An actuator's rod has to push and pull a swinging crank on a mower's deck lift, and this piece joins the two. From the rod's 18 mm shoulder, a spigot of 13.9 mm diameter stands out 16 mm and is crossed by a 6 mm screw at 9 mm; a hard-wearing sleeve of 13.03 mm outside diameter, which must sit tight and runs on the crank's pin, has its axis 26.75 mm out, parallel to the screw. The force is 1,500 N in work and 4,000 N static, mostly pushing, through 52 degrees of crank swing; a frame rail comes within 29 mm of the sleeve's axis and a cross tube within 39 mm, and 1,000 are needed a year for wet, dusty work.

Everything lies on one axis apart from two parallel cross-holes, so I turn it from 22 mm bar, 39 mm long, in free-cutting steel, and drill and ream the cross-holes in a jig.

A 14 mm bore, 17 mm deep, takes the spigot with 1 mm to spare at the bottom. The rod's shoulder therefore bears on the end face, and pushing does not load the screw. That ring is about 78 mm² outside the entry chamfer, so 4,000 N gives 51 MPa.

The sleeve's seat is 13 mm, a press fit of 0.03 mm. It leaves 112 mm² of steel beside it, or 36 MPa if the full static force pulls. The end stands 12 mm beyond the pin's axis, well inside the room before the cross tube. The screw hole is 6.4 mm.

The part in CadQuery (millimetres):

```python
"""Rod eye. Pinned over the actuator's rod; its far hole takes the sleeve that runs on the crank pin."""

from math import cos, radians, sin, tan
import cadquery as cq


def sind(a): return sin(radians(a))


def cosd(a): return cos(radians(a))


def tand(a): return tan(radians(a))


def polar(r, a, centre=(0, 0)): return centre[0] + r * cosd(a), centre[1] + r * sind(a)


FRONT_PIVOT = (-285, 304)
CRANK_LEAN = 15
THROW = 57
CRANK_PIN = polar(THROW, 90 + CRANK_LEAN)
PUSH_X = FRONT_PIVOT[0] + CRANK_PIN[0]
FORK_X = -76
EYE_D = 6.4
ACTUATOR_PINS = 206
EYE_OD, EYE_L, EYE_BORE, EYE_DEPTH, EYE_PIN = 22, 39, 14, 17, 9
EYE_PIVOT = FORK_X - ACTUATOR_PINS + EYE_PIN - PUSH_X
EYE_SEAT = 13


def turned(profile):
    """A round body from its (r, z) outline."""
    return cq.Workplane("XZ").polyline(profile).close().revolve(360, (0, 0), (0, 1))


r = EYE_BORE / 2
eye = cq.Workplane("XY").circle(EYE_OD / 2).extrude(EYE_L).edges("%CIRCLE").chamfer(1)
eye = eye.cut(turned([(0, 0), (r + 0.5, 0), (r, 0.5), (r, EYE_DEPTH), (0, EYE_DEPTH + r / tand(70))]))
for z, d in ((EYE_PIN, EYE_D), (EYE_PIVOT, EYE_SEAT)):
    eye = eye.cut(cq.Workplane("YZ", origin=(0, 0, z)).circle(d / 2).extrude(EYE_OD, both=True))

result = eye
```
